This is the front body of a pneumatic gripper. Datums: its rear joint face and the piston axis.
- Joint: an 80 x 50 mm cylinder housing, four M6 screws at ±35 and ±19.5 mm, one 4 mm dowel at -26 and -9 mm. A guide bush enters with a 39.92 mm spigot, 8.3 mm long.
- Jaws: 21.9 mm thick, on 5.96 mm shafts at ±32.5 mm, 33 mm forward. They swing 90° outward. Shafts drop in from above, must not fall through, and are turned from below with a screwdriver.
- A crosshead, 13.5 mm long, slides along the axis. Its rear end is 8.8 mm forward with the jaws closed, its front end 56.4 mm forward with them open. Its two keys are 5.96 mm wide and reach ±13.4 mm; their rear 4.5 mm are bevelled at 30°.
- Front, at 57 mm: a stop bar on two M6 screws 36 mm apart.
- Top: switch holders on M2.5 screws at ±28 mm, 11.7 and 17.7 mm forward.
- Loads: up to 2.7 kN per shaft, 2.1 kN sideways from the keys.
- Light weight matters. 600 a year.

The shafts and keys need hard running faces, yet the body must be light. I mill it from 7075-T6 plate and hard-anodise it. Slot, grooves, pivot bores and pilot are drawn as finished: I cut them 0.03 mm wider, and the coating closes them again. Cut as drawn, they would leave shafts and keys only 0.01 mm of play instead of 0.04 mm.

A 22 mm slot leaves two cheeks of 14 mm and gives each jaw 0.05 mm a side. It is open at both sides, so the jaws can swing out. Each pivot is reamed through both cheeks before the slot is cut, which keeps the bores in line. The lower bore stops on a 1.5 mm floor that carries the shaft, and a 3.5 mm hole in the floor lets the screwdriver in. With 12 mm of bearing in the lower cheek, half of 2.7 kN gives about 19 MPa.

Grooves of 6 x 2.6 mm in both cheeks guide the keys and take their side force. The 40 mm pilot for the bush breaks through into the slot. The M6 threads for the stop bar sit in the middle of each cheek.

CAD program (CadQuery, mm):

```python
"""Jaw housing: y = 0 is the rear joint face, with the front toward -y; z = 0 is the underside, 25 mm below the piston axis."""

import cadquery as cq

PITCH = {2.5: 0.45, 3: 0.5, 4: 0.7, 5: 0.8, 6: 1.0}
EDGE = 0.3  # broken edges and lead-ins
WIDTH, THICK = 80, 50
AXIS_Z = THICK / 2
TIE_X, TIE_INSET, TIE_THREAD = 35, 5.5, 13
TIES = [(x, z) for z in (TIE_INSET, THICK - TIE_INSET) for x in (-TIE_X, TIE_X)]
DOWEL_AT = (-26, 16)
DOWEL_D = 4
DOWEL_HOLE = 5.5
FORK_L, FORK_FLOOR, FORK_GAP = 57, 8, 22
PIVOT_X, PIVOT_Y, PIVOT_D = 32.5, -33, 6
PIVOT_DRILL, PIVOT_FLOOR, PIVOT_STEP, PIVOT_ACCESS = 5.8, 1.5, 0.5, 3.5  # the shaft stops on a floor, through which a screwdriver turns it
GUIDE_W, GUIDE_DEEP, GUIDE_END, GUIDE_R = 6, 2.6, -13.5, 10  # a groove in each cheek guides the crosshead
PILOT_D, PILOT_SEAT = 40, 8.7  # takes the guide bush's spigot
HOLDER_X, HOLDER_Y, HOLDER_PITCH, HOLDER_THREAD = 28, -14.7, 6, 7.5
BAR_PITCH, BAR_THREAD = 36, 14.5

# Faces that take holes, with z pointing out of the metal
TOP = cq.Workplane("XY", origin=(0, 0, THICK))
UNDERSIDE = cq.Workplane("YX")
JOINT = cq.Workplane("ZX")
FRONT = cq.Workplane("XZ", origin=(0, -FORK_L, 0))


def hole(body, face, points, d, depth, lead=0.0):
    """A hole with a chamfered mouth at each point of a face."""
    r = d / 2
    profile = [(0, -depth), (r, -depth), (r, -lead)]
    if lead:
        profile.append((r + lead, 0))
    profile.append((0, 0))
    tool = cq.Workplane("XZ").polyline(profile).close().revolve().val()
    return body.copyWorkplane(face).pushPoints(points).cutEach(lambda loc: tool.moved(loc), True)


def core_depth(size, depth):
    """The tap drill runs on two pitches under the thread."""
    return depth + 2 * PITCH[size]


def tapped(body, face, points, size, depth):
    body = hole(body, face, points, size, depth, 0.2)
    return hole(body, face, points, size - PITCH[size], core_depth(size, depth))


housing = (
    cq.Workplane("XY", origin=(0, -FORK_L, 0))
    .box(WIDTH, FORK_L, THICK, centered=(True, False, False))
    .edges()
    .chamfer(EDGE)
)

# Slot for the jaws, with a lead-in at the front
floor, half = -FORK_FLOOR, FORK_GAP / 2
housing = housing.cut(
    cq.Workplane("YZ", origin=(0, 0, AXIS_Z))
    .polyline([(floor, -half), (floor, half), (EDGE - FORK_L, half), (-FORK_L, half + EDGE),
               (-FORK_L, -half - EDGE), (EDGE - FORK_L, -half)])
    .close()
    .extrude(WIDTH / 2, both=True)
)

# Guide grooves, with the run-out of the cutter and a lead-in at the front
for side in (-1, 1):
    housing = housing.cut(
        cq.Workplane("YZ", origin=(0, -FORK_L, AXIS_Z + side * (half + GUIDE_DEEP - GUIDE_R)))
        .slot2D(2 * (FORK_L + GUIDE_END) + 2 * GUIDE_R, 2 * GUIDE_R)
        .extrude(GUIDE_W / 2, both=True)
    )
housing = housing.cut(
    cq.Workplane("ZX", origin=(0, -FORK_L, AXIS_Z))
    .rect(FORK_GAP + 2 * (GUIDE_DEEP + EDGE), GUIDE_W + 2 * EDGE)
    .extrude(EDGE, taper=45)
)

# Pivot bores, in line through both cheeks
pivots = [(x, PIVOT_Y) for x in (-PIVOT_X, PIVOT_X)]
housing = hole(housing, TOP, pivots, PIVOT_D, THICK - PIVOT_FLOOR - PIVOT_STEP, EDGE)
housing = hole(housing, TOP, pivots, PIVOT_DRILL, THICK - PIVOT_FLOOR)
housing = hole(housing, UNDERSIDE, [(y, x) for x, y in pivots], PIVOT_ACCESS, PIVOT_FLOOR, EDGE)

# Joint face
housing = hole(housing, JOINT, [(AXIS_Z, 0)], PILOT_D, PILOT_SEAT, EDGE)
housing = tapped(housing, JOINT, [(z, x) for x, z in TIES], 6, TIE_THREAD)
housing = hole(housing, JOINT, [(DOWEL_AT[1], DOWEL_AT[0])], DOWEL_D, DOWEL_HOLE, EDGE)

# Threads for the sensor holders and the stop bar
holders = [(x, HOLDER_Y + side * HOLDER_PITCH / 2) for x in (-HOLDER_X, HOLDER_X) for side in (-1, 1)]
housing = tapped(housing, TOP, holders, 2.5, HOLDER_THREAD)
housing = tapped(housing, FRONT, [(0, AXIS_Z + side * BAR_PITCH / 2) for side in (-1, 1)], 6, BAR_THREAD)

result = housing
```
